A toy's gear train needs its third reduction: a compound gear that turns freely on a fixed 2 mm steel shaft. Distances along the shaft are from the gearbox's middle plane.

- Driver: 10 teeth, module 0.5, 20°, profile shift +0.3, on a parallel axis 10 mm away, from 2.7 to 4.6 mm.
- Driven gear: 30 teeth, same module, shift -0.3, on that same axis, from 4.7 to 7.7 mm.
- Both steps reduce 3:1. The driven gear takes up to 60 N mm.
- Room along the shaft: 2.9 to 7.9 mm; round it, a radius of 8.3 mm.
- The motor's pinion lies square to the shaft, 2.6 to 7.2 mm from its axis, and reaches 2.6 mm along it.
- Quiet running, greased once; 200,000 a year.

Two steps of 3:1 at 10 mm centres fix the teeth: 30 on the large wheel and 10 on the small one. I mould both as one piece of acetal, which runs on the steel shaft in a 2.15 mm bore.

The last mesh carries 60/7.5 = 8 N. The small wheel meets its partner over 3 mm; with a form factor of about 0.3 the root sees 8/(3 x 0.5 x 0.3) = 18 MPa, well within acetal. A shift of +0.3 thickens these ten teeth at the root, and -0.3 on the large wheel suits its driver. The large wheel carries a third of the force, so 1.4 mm of width is enough, and it ends 0.3 mm short of the driven gear.

The motor's pinion passes only 0.4 mm from the large wheel's face. A gate stub could touch it, so the pin gate sits in a well 0.6 mm deep.

The part in FreeCAD (millimetres):

```python
"""Third gear."""

import math
import FreeCAD as App
import Part
from FreeCAD import Vector

Z = Vector(0, 0, 1)
FINE_DRAFT = 0.6  # degrees, unless post is told otherwise; the bore here has none and the gate well has its own
LEAD_IN = 0.3  # at the mouth of a bore
MODULE = 0.5
SMALL_TEETH = 10
LARGE_TEETH = 30
SHIFT = 0.3
THINNING = 0.03
SHAFT_BORE = 2.15
BOX_INNER = 7.9
THIRD_X = 3
THIRD_W = 1.4
GATE_R, GATE_WELL_D, GATE_SINK = 4.8, 2.2, 0.6  # a pin gate tears off below the running face


def post(start, way, length, d, draft=FINE_DRAFT):
    """A round boss, pin or hole: d across where it starts, widening by the draft on its way."""
    if draft:
        return Part.makeCone(d / 2, d / 2 + length * math.tan(math.radians(draft)), length, start, way)
    return Part.makeCylinder(d / 2, length, start, way)


def lead_in(mouth, way, d):
    """The chamfer at the mouth of a bore that runs along way."""
    return Part.makeCone(d / 2 + LEAD_IN, d / 2 - LEAD_IN, 2 * LEAD_IN, mouth, way)


def bore(d, low, high, x=0.0):
    """Along z, with a lead-in at each end."""
    bottom, top = Vector(x, 0, low), Vector(x, 0, high)
    return [post(bottom, Z, high - low, d, 0), lead_in(bottom, Z, d), lead_in(top, -Z, d)]


def teeth(count, shift, z, addendum=1):
    """Involute teeth of 20 degrees, with a tooth on +x."""
    pitch, angle = MODULE * count / 2, math.radians(20)
    base, tip, root = pitch * math.cos(angle), pitch + MODULE * (addendum + shift), pitch - MODULE * (1.25 - shift)

    def involute(r):
        a = math.acos(min(base / r, 1))
        return math.tan(a) - a

    def half(r):
        return (math.pi / 2 + 2 * shift * math.tan(angle) - THINNING / MODULE) / count + involute(pitch) - involute(r)

    def at(r, side, k):
        turn = 2 * math.pi * k / count + side * half(r)
        return Vector(r * math.cos(turn), r * math.sin(turn), z)

    start, edges = max(base, root), []
    middle = (start + tip) / 2
    for k in range(count):
        if root < start:
            edges.append(Part.LineSegment(at(root, -1, k), at(start, -1, k)).toShape())
        edges.append(Part.Arc(at(start, -1, k), at(middle, -1, k), at(tip, -1, k)).toShape())
        edges.append(Part.LineSegment(at(tip, -1, k), at(tip, 1, k)).toShape())
        edges.append(Part.Arc(at(tip, 1, k), at(middle, 1, k), at(start, 1, k)).toShape())
        if root < start:
            edges.append(Part.LineSegment(at(start, 1, k), at(root, 1, k)).toShape())
        edges.append(Part.LineSegment(at(root, 1, k), at(root, -1, (k + 1) % count)).toShape())
    return Part.Face(Part.Wire(edges))


def gate_well(face_z):
    """In the face of a gear, round its pin gate."""
    return post(Vector(GATE_R, 0, face_z), Z, GATE_SINK, GATE_WELL_D, -10)


large = teeth(LARGE_TEETH, -SHIFT, THIRD_X).extrude(Z * THIRD_W)
small = teeth(SMALL_TEETH, SHIFT, THIRD_X + THIRD_W).extrude(Z * (BOX_INNER - 0.15 - THIRD_X - THIRD_W))
gear = large.fuse(small).removeSplitter()
for tool in bore(SHAFT_BORE, THIRD_X, BOX_INNER - 0.15):
    gear = gear.cut(tool)
gear = gear.cut(gate_well(THIRD_X))

result = gear.removeSplitter()
Part.show(result)
```
